- The moving column of a vertical lift with 200 mm of stroke; it carries a tool head below.
- Datum: the head's vertical axis and the top of the head's plate.
- Head plate: four M4 screws from below, 26 mm either side and 14 and 26 mm behind the axis, entering 8 mm.
- Ball nut holder: sits 524 mm up, with four M4 screws in the same pattern.
- Guides: two size 12 rails, 345 mm long, 20 mm either side, middles 316 mm up, bases 36 mm behind the axis; M3 screws every 25 mm.
- Stop screw: M6 from behind, central, 111.5 mm up.
- It passes a slot 70 mm wide whose front wall is 1 mm behind the axis.
- At the lowest stroke the tool coupling hangs 477 mm below the lower guide block. Under 10 N sideways it may move 0.1 mm.
- 40 a year.

Stiffness decides this part. I take stock 6061 flat bar, 64 x 30 mm, 524 mm long. In its weaker direction I = 64 x 30³ / 12 = 144,000 mm⁴, and 10 N at 477 mm bends it 10 x 477³ / (3 x 69,000 x 144,000) = 0.04 mm. It weighs about 2.7 kg, which the lift must carry. It leaves 3 mm to each side of the slot and 6 mm in front.

The bar is sawn a little long. Both ends are then milled to 524 mm, square to the floors and edges of the rail seats: the head and the ball nut holder take their alignment from them, and a sawn end would tilt them. Of the long faces, only the rear one needs a mill. Two seats, 13 mm wide and 1 mm deep, are cut in one set-up and come out parallel; each rail is pushed against one edge of its seat.

Fourteen M3 threads per rail, four M4 in each end and the M6 for the stop are drilled and tapped in a jig. The bar is then anodised.

The part in FreeCAD (millimetres):

```python
"""Ram. The origin lies on the head's axis, 66 mm below the top of the head's plate; z points up and y to the rear."""

import math
import FreeCAD as App
import Part
from FreeCAD import Vector

Z_RANGE = (-194, 6)
SEAT = 1  # rails lie in milled seats, against one edge
BUFFER_H = 24
PIN_HEAD = 13
PIN_THREAD = 11


class RAIL12:
    """A miniature profile rail and its block."""
    w = 12
    h = 8
    pitch = 25
    sink = 4.5


CARRIAGE_Z = 1708
SPINE_HALF, SPINE_FRONT, SPINE_REAR = 32, 7, 37  # stock bar
SPINE_PORTS = [(x, y) for x in (-26, 26) for y in (14, 26)]
Z_RAIL_X = 20
Z_RAIL_L = 345
Z_MOTOR_Z = 92
STANDOFF_L = 44
BRACKET_Z = Z_MOTOR_Z + STANDOFF_L
BRACKET_H = 22
BRACKET_TOP = BRACKET_Z + BRACKET_H
RAM_Z = 1494
HOUSING_H = 28
PILLAR_L = 30
RAM_PLATE_T = 8
SPINE_Z = HOUSING_H + PILLAR_L + RAM_PLATE_T
SPINE_TOP = CARRIAGE_Z + BRACKET_TOP + BUFFER_H - Z_RANGE[0] - RAM_Z
HOLDER_H, Z_RAIL_MID = 16, 382
RAM_STOP_Z = CARRIAGE_Z - BUFFER_H - Z_RANGE[1] - PIN_HEAD / 2 - RAM_Z
UP = (0, 0, 1)
DOWN = (0, 0, -1)
FRONT = (0, -1, 0)


def grid(xs, ys, zs):
    return [(x, y, z) for x in xs for y in ys for z in zs]


def both(v, middle=0):
    return (middle - v, middle + v)


def row(count, pitch, middle=0):
    return [middle + (k - (count - 1) / 2) * pitch for k in range(count)]


def rail_row(rail, length, middle=0):
    return row(int((length - 12) // rail.pitch) + 1, rail.pitch, middle)


PITCH = {3: 0.5, 4: 0.7, 6: 1}


class Screws:
    """Like screws that point one way; seats are the points under their heads."""

    def __init__(self, d, length, way, seats):
        self.d = d
        self.length = length
        self.way = way
        self.seats = seats


Z_RAIL_SCREWS = Screws(3, 10, FRONT, grid(both(Z_RAIL_X), [SPINE_REAR - SEAT + RAIL12.h - RAIL12.sink], rail_row(RAIL12, Z_RAIL_L, Z_RAIL_MID)))
SPINE_SCREWS = Screws(4, 16, UP, [(x, y, SPINE_Z - RAM_PLATE_T) for x, y in SPINE_PORTS])
HOLDER_SCREWS = Screws(4, 20, DOWN, [(x, y, SPINE_TOP + HOLDER_H - 4.5) for x, y in SPINE_PORTS])


def block(x0, x1, y0, y1, z0, z1):
    return Part.makeBox(x1 - x0, y1 - y0, z1 - z0, Vector(x0, y0, z0))


def rounds(d, points, way, length):
    """Cylinders that start at the points and run along way."""
    return [Part.makeCylinder(d / 2, length, Vector(*p), Vector(*way)) for p in points]


def bore(part, d, points, way, depth):
    return part.cut(rounds(d, points, way, depth))


def tap(part, d, points, way, depth):
    """Blind threads, with the tap drill's run-out under them."""
    pitch = PITCH[d]
    part = bore(part, d, points, way, depth)
    return bore(part, d - pitch, points, way, depth + math.ceil(4 * pitch) / 2)


def tapped(part, screws):
    """Threads for a set of screws."""
    return tap(part, screws.d, screws.seats, screws.way, screws.length + math.ceil(3.2 * PITCH[screws.d]) / 2)


def rail_seats(part, size, length, centres):
    """Milled seats for rails that run along z. Each rail is pushed against the edge on its right."""
    seats = []
    for x, z in centres:
        seat = block(*both((size.w + 1) / 2, x + 0.5), SPINE_REAR - SEAT, SPINE_REAR, *both((length + 14) / 2, z))
        corners = [e for e in seat.Edges if e.BoundBox.YLength > SEAT / 2]
        seats.append(seat.makeFillet(5.5, corners))
    return part.cut(seats)


def make_ram():
    ram = block(*both(SPINE_HALF), SPINE_FRONT, SPINE_REAR, SPINE_Z, SPINE_TOP)
    ram = rail_seats(ram, RAIL12, Z_RAIL_L, [(x, Z_RAIL_MID) for x in both(Z_RAIL_X)])
    ram = tapped(ram, Z_RAIL_SCREWS)
    ram = tapped(ram, SPINE_SCREWS)
    ram = tapped(ram, HOLDER_SCREWS)
    return tap(ram, 6, [(0, SPINE_REAR, RAM_STOP_Z)], FRONT, PIN_THREAD + 2)


result = make_ram()
Part.show(result)
```
